Design the single-use tray of a lidded 48-well cell culture plate; 500,000 a year. Heights start at the bench, positions at the centre.

- **Nests and readers:** foot 127.76 x 85.48 mm, ±0.25; 8 x 6 wells at 13.1 mm pitch, centred. Each needs 0.8 cm² of flat, clear floor and 1.5 ml.
- **Loose lid:** its skirt ends at 13 mm, where its inside is 124.8 x 82.8 mm, leaning in 1°. Inside corners are R12.4 at the +X end, R1.1 at the other. Six supports land at 19.5 mm, at X ±26.2 on the long sides and mid-end, carrying 10 N; ribs there leave 124.2 x 82.2 mm.
- **Lid below in a stack:** a ridge 124 x 82 mm outside, 1 mm high, fits inside the foot.
- **Gripper:** 26 N a jaw, mid-side, 6 mm up.

Spills must not reach other wells. Wet gloves, 37 °C, irradiated.

Clear floors, irradiation and 500,000 a year point to medical polystyrene, injection moulded with a straight pull.

The wells are 11.6 mm across at the mouth and 16.5 mm deep, giving 1.7 ml and 0.93 cm² of flat floor. The floors hang 1.8 mm up, clear of the bench and the ridge below.

Above a deck sunk 2 mm, each well has its own 0.5 mm rim with a 0.5 mm groove to the next, so a spill has somewhere to go. Below the deck the 0.8 mm cup walls merge and stiffen the array.

The upper wall is 124 x 82 mm at the shoulder and leans in 1° like the skirt, leaving about 0.4 mm a side. Its R12 corners match the lid's, and its edge carries the supports.

The base wall is 1.5 mm thick and 12 mm high, with upright grooves for gloves. Ribs tie it to the outer wells against the gripper. The middle bay, 39 mm between rib centres, needs a squeeze test.

The model, in build123d:

```python
"""Plate."""

from math import radians, tan
from build123d import *

LENGTH, WIDTH, CORNER_R = 127.76, 85.48, 2.2  # footprint of an SBS plate
SHOULDER_Z = 12
BASE_WALL = 1.5  # takes the grip, and stands on the edge of the lid below in a stack
WALL, SHEET = 0.9, 1.2  # upper wall; shoulder, deck and floors
DRAFT = 1
EDGE_R, INSIDE_R = 0.2, 0.35  # edges and well floors; inside corners of the walls
GRIP_PITCH, GRIP_COUNT = 0.65, 160  # serrations on each long side
GRIP_ANGLE, GRIP_DEPTH, GRIP_Z = 110, 0.15, 0.6  # their section, and their end above an unbroken foot
TOP_LENGTH, TOP_WIDTH = 124, 82  # SBS top
TOP_CORNER_R, KEY_R = 0.7, 12
HEIGHT, DECK_Z = 19.5, 17.5
COLUMNS, ROWS, PITCH = 8, 6, 13.1  # wells 48
MOUTH_D, DEPTH, WELL_DRAFT = 11.6, 16.5, 0.5  # 1.0 cm2 of floor, 1.7 ml to the brim
RIM_D = 12.6  # each well's own rim above the deck, 0.5 clear of the next and 1 clear of the wall
WELL_WALL = 0.8  # below the deck
NECK_R = 0.4  # blend where a well joins its neighbour below the deck
RIB, RIB_DRAFT = 0.9, 0.5
RIB_COLUMNS, RIB_ROWS = (0, 2, 5, 7), (1, 4)
GUSSET_X, GUSSET_Z = 55.5, 5
UNDER_SHOULDER_Z = SHOULDER_Z - SHEET
UNDER_DECK_Z = DECK_Z - SHEET
UNDER_FLOOR_Z = HEIGHT - DEPTH - SHEET
COLUMN_X = [(i - (COLUMNS - 1) / 2) * PITCH for i in range(COLUMNS)]
ROW_Y = [(i - (ROWS - 1) / 2) * PITCH for i in range(ROWS)]


def lean(height, angle=DRAFT):
    return height * tan(radians(angle))


def wells():
    return GridLocations(PITCH, PITCH, COLUMNS, ROWS)


def drafted(sketch, start, end, angle=DRAFT, blend=0):
    """The sketch carried up or down between two heights, narrowing to an edge rounded by blend."""
    prisms = []
    for face in sketch.faces():
        with BuildPart(mode=Mode.PRIVATE) as prism:
            extrude(face, amount=end - start, dir=(0, 0, 1))
            sides = prism.faces().filter_by(Plane.XY, reverse=True)
            draft(sides, Plane.XY, angle if end > start else -angle)
            if blend:
                fillet(prism.edges().group_by(Axis.Z)[-1 if end > start else 0], blend)
        prisms.append(Pos(Z=start) * prism.solid())
    return prisms


def keyed(grow):
    """The upper wall's outline at the shoulder, grown all round. Two broad corners key the lid."""
    with BuildSketch(mode=Mode.PRIVATE) as outline:
        Rectangle(TOP_LENGTH + 2 * grow, TOP_WIDTH + 2 * grow)
        fillet(outline.vertices().group_by(Axis.X)[-1], KEY_R + grow)
        fillet(outline.vertices().group_by(Axis.X)[0], TOP_CORNER_R + max(grow, 0))
    return outline.sketch


def footprint(inset):
    with BuildSketch(mode=Mode.PRIVATE) as outline:
        RectangleRounded(LENGTH - 2 * inset, WIDTH - 2 * inset, CORNER_R - inset)
    return outline.sketch


def cups():
    """The outside of the wells under the deck. Neighbours share a wall; the outer rows stand free of the upper wall."""
    with BuildSketch(mode=Mode.PRIVATE) as array:
        with wells():
            Circle(MOUTH_D / 2 + WELL_WALL - lean(HEIGHT - UNDER_DECK_Z, WELL_DRAFT))
        necks = [v for v in array.vertices() if min(abs(v.Y - y) for y in ROW_Y) > NECK_R]
        fillet(necks, NECK_R)
    return array.sketch


def ribs():
    """A gusset in the middle of each end, and ribs from the outer wells to the wall."""
    reach = PITCH + WELL_WALL
    with BuildPart(mode=Mode.PRIVATE) as webs:
        with BuildSketch(mode=Mode.PRIVATE) as middle:
            Rectangle(LENGTH, RIB)
        add(drafted(middle.sketch, UNDER_DECK_Z, GUSSET_Z, RIB_DRAFT))
        with BuildSketch(Plane.XZ):
            Polygon((-LENGTH / 2, GUSSET_Z), (LENGTH / 2, GUSSET_Z),
                    (GUSSET_X, UNDER_DECK_Z), (-GUSSET_X, UNDER_DECK_Z), align=None)
        extrude(amount=RIB, both=True, mode=Mode.SUBTRACT)

        with BuildSketch(mode=Mode.PRIVATE) as at_ends:
            with Locations([(s * (COLUMN_X[-1] + reach), ROW_Y[i]) for i in RIB_ROWS for s in (-1, 1)]):
                Rectangle(2 * reach, RIB)
        add(drafted(at_ends.sketch, UNDER_DECK_Z, UNDER_FLOOR_Z, RIB_DRAFT))
        with BuildSketch(mode=Mode.PRIVATE) as at_sides:
            with Locations([(COLUMN_X[i], s * (ROW_Y[-1] + reach)) for i in RIB_COLUMNS for s in (-1, 1)]):
                Rectangle(RIB, 2 * reach)
        add(drafted(at_sides.sketch, UNDER_DECK_Z, UNDER_FLOOR_Z, RIB_DRAFT))
    return webs.part


def underside():
    """The hollow under the plate, round the wells and ribs."""
    with BuildPart(mode=Mode.PRIVATE) as hollow:
        add(drafted(footprint(BASE_WALL), 0, UNDER_SHOULDER_Z, blend=INSIDE_R))
        add(drafted(keyed(-WALL), UNDER_SHOULDER_Z, UNDER_DECK_Z, blend=INSIDE_R))
        add(drafted(cups(), UNDER_DECK_Z, UNDER_FLOOR_Z, WELL_DRAFT), mode=Mode.SUBTRACT)
        add(ribs(), mode=Mode.SUBTRACT)
    return hollow.part


with BuildPart(mode=Mode.PRIVATE) as groove:
    with BuildSketch(Plane.XY.offset(GRIP_Z)):
        with Locations((0, WIDTH / 2 - lean(GRIP_Z) - GRIP_DEPTH)):
            rise = GRIP_PITCH / 3
            spread = lean(rise, GRIP_ANGLE / 2)
            Polygon((0, 0), (spread, rise), (-spread, rise), align=None)
    extrude(amount=SHOULDER_Z, dir=(0, -lean(1), 1))

with BuildPart() as plate:
    # Base and upper wall
    add(drafted(footprint(0), 0, SHOULDER_Z))
    add(drafted(keyed(0), SHOULDER_Z, HEIGHT))
    # One sunken deck runs between all the rims and round the outer ones, and takes what is spilt
    with BuildSketch(mode=Mode.PRIVATE) as deck:
        add(keyed(-WALL))
        with wells():
            Circle(RIM_D / 2, mode=Mode.SUBTRACT)
    add(drafted(deck.sketch, HEIGHT, DECK_Z, blend=EDGE_R), mode=Mode.SUBTRACT)
    # Tapered wells with flat optical floors
    with BuildSketch(mode=Mode.PRIVATE) as mouth:
        Circle(MOUTH_D / 2)
    bore = drafted(mouth.sketch, HEIGHT, HEIGHT - DEPTH, WELL_DRAFT, EDGE_R)
    with wells():
        add(bore, mode=Mode.SUBTRACT)
    # Rounded rims leave no land for a drop to lie on
    fillet(plate.edges().group_by(Axis.Z)[-1], EDGE_R)
    # The roots of cups and ribs are left sharp
    add(underside(), mode=Mode.SUBTRACT)
    # Serrated grips
    with PolarLocations(0, 2), GridLocations(GRIP_PITCH, 0, GRIP_COUNT, 1):
        add(groove.part, mode=Mode.SUBTRACT)

result = plate.part
```
